A cleaning robot backs up to its station and charges through two metal faces on its rear. Design one of these contacts.

- It passes through an 8.2 mm hole in a plastic plate 16 mm thick.
- Behind the plate come, in order: a 2 mm washer, an M8 nut 6.8 mm high, a ring lug 1 mm thick with an 8.4 mm eye, and an M8 lock nut 4 mm high. The lug must be clamped metal to metal.
- Current: 30 A for up to 4 h.
- The station's sprung pad has a tip 6 mm across and lands up to 5 mm off the contact's axis. It needs a face that stands proud of the plate.
- The other pole's axis is 28 mm away; leave at least 5 mm between the two.
- Humid air, occasional splashes, several dockings a day.
- 600 a year.

A head on a threaded stud does the whole job, and as one piece it has no joint between the face and the thread. I turn it from free-cutting brass, which conducts well and threads cleanly, and nickel plate it so the face stays bright in damp air.

The pad's edge can land 5 + 3 = 8 mm from the axis. A 22 mm head with a 1.5 mm chamfer has a flat of 9.5 mm radius, and leaves 6 mm to the other pole. It stands 6 mm out of the plate, and the chamfer lets a pad slide on sideways.

The stack behind the head is 16 + 2 + 6.8 + 1 + 4 = 29.8 mm, so the stud is 32 mm long. The thread starts 15 mm from the head, just inside the plate. The first nut holds the contact; the second clamps the lug against the first, so creep in the plastic can't loosen the electrical joint. 30 A through the 33 mm² of the thread's core is only 0.9 A/mm².

The model, in CadQuery:

```python
"""Charging contact."""

import cadquery as cq

CONTACT_D = 22
CONTACT_T = 6
CONTACT_L = 32

# (radius, z)
profile = [
    (0, -CONTACT_L),
    (3.2, -CONTACT_L),
    (4, 0.8 - CONTACT_L),
    (4, 0),
    (CONTACT_D / 2, 0),
    (CONTACT_D / 2, CONTACT_T - 1.5),
    (CONTACT_D / 2 - 1.5, CONTACT_T),
    (0, CONTACT_T),
]

result = cq.Workplane("XZ").polyline(profile).close().revolve(360, (0, 0), (0, 1))
```
